- Carries one drive wheel of a floor robot and passes the gearmotor's torque to it.
- Datum: the gearmotor's front face, outward positive.
- Motor shaft: 12 mm, ends at 34, with a 4 × 4 × 20 key centred at 19. Its 17 mm shoulder ends at 4.5; an M5 thread is in its end.
- Bearings: two 6804 (20 × 32 × 7) at 4.5 to 11.5 and 22.6 to 29.6, in an arm that ends at 29.6. Their inner rings are 23.8 mm across outside.
- Four screw heads stand out of the arm to 34.6, on a 44 mm circle.
- Wheel: its 6 mm web starts at 44.8, with a 26 mm bore and four 5.5 mm holes on a 44 mm circle. The tyre's middle is at 64.8.
- Load: 880 N at the tyre, 12 N m peak.
- The wheel and axle must come off without opening the gearbox.
- 200 a year, indoors.

The wheel overhangs the outer bearing's middle by 64.8 − 26.1 = 38.7 mm, so the axle sees 34 N m of bending. A hollow 20 mm journal with a 12 mm bore and the keyway takes that at about 54 MPa. C45 steel holds this easily and gives the key firm flanks. All main faces are round, so it is turned; the keyway is broached and the surface blackened.

The 23.5 mm shoulder stays inside the inner ring's 23.8 mm, so it can't rub the outer ring. The 56 mm flange is 8 mm thick and starts at 36.8, which leaves 2.2 mm over the screw heads. It has four M5 threads, and a 5 mm long pilot centres the wheel.

A 17 mm recess ends at 34.5, half a millimetre beyond the motor shaft. A thick washer there clamps the axle against the shaft's shoulder. With that one screw out, the axle slides off.

The model, in FreeCAD:

```python
"""Wheel axle. Its two bearings take the robot's weight off the gearbox. With the end screw out, it slides from the arm with them."""

import math
import FreeCAD as App
import Part
from FreeCAD import Vector

WHEEL_W = 40
TRACK = 480
ARM_Y = 190
ARM_W = 29.6
GEAR_PILOT = (32, 4)
GEAR_CIRCLE = 44
GEAR_SHAFT = (12, 34)
HUB_BEARING = (20, 32, 7)  # 6804; the outer rings slide in the H7 bore that also takes the gearbox's pilot
RIM_FACE = TRACK / 2 - WHEEL_W / 2 - (ARM_Y - ARM_W / 2)  # from the gearbox's face
AXLE_FLANGE = (56, 8)
AXLE_SHOULDER = 23.5
AXLE_PILOT = 26
AXLE_RECESS = 17
RIM_WEB = 6
KEY = (4, 20)


def polar(r, degrees):
    return r * math.cos(math.radians(degrees)), r * math.sin(math.radians(degrees))


def block(x, y, z):
    """A box between the given bounds."""
    (x0, x1), (y0, y1), (z0, z1) = sorted(x), sorted(y), sorted(z)
    return Part.makeBox(x1 - x0, y1 - y0, z1 - z0, Vector(x0, y0, z0))


def rod(d, start, end):
    """A cylinder from one point to another."""
    way = Vector(*end) - Vector(*start)
    return Part.makeCylinder(d / 2, way.Length, Vector(*start), way)


def circle_of(d, count, start=45, middle=(0, 0)):
    return [(middle[0] + x, middle[1] + y) for x, y in (polar(d / 2, start + 360 * k / count) for k in range(count))]


AXLE_START, AXLE_FLOOR, AXLE_END = GEAR_PILOT[1] + 0.5, GEAR_SHAFT[1] + 0.5, RIM_FACE + RIM_WEB - 1
AXLE_SEAT, PILOT_PLAY, KEYWAY_TO = HUB_BEARING[0] + 0.01, 0.05, GEAR_SHAFT[0] / 2 + 1.8  # k5 seat; keyway to DIN 6885

axle = rod(AXLE_SEAT, (0, 0, AXLE_START), (0, 0, ARM_W)).multiFuse([
    rod(AXLE_SHOULDER, (0, 0, ARM_W), (0, 0, RIM_FACE)),
    rod(AXLE_FLANGE[0], (0, 0, RIM_FACE - AXLE_FLANGE[1]), (0, 0, RIM_FACE)),
    rod(AXLE_PILOT - PILOT_PLAY, (0, 0, RIM_FACE), (0, 0, AXLE_END)),
]).removeSplitter()
ends = [e for e in axle.Edges if any(abs(e.CenterOfMass.z - z) < 1e-4 for z in (AXLE_START, AXLE_END))]
axle = axle.makeChamfer(0.5, ends)
axle = axle.cut(rod(GEAR_SHAFT[0], (0, 0, 0), (0, 0, AXLE_END)))
axle = axle.cut(rod(AXLE_RECESS, (0, 0, AXLE_FLOOR), (0, 0, AXLE_END)))
axle = axle.cut(block((0, KEYWAY_TO), (-KEY[0] / 2, KEY[0] / 2), (0, AXLE_FLOOR)))
for p in circle_of(GEAR_CIRCLE, 4):
    axle = axle.cut(rod(5, (*p, ARM_W), (*p, RIM_FACE)))

result = axle.removeSplitter()
Part.show(result)
```
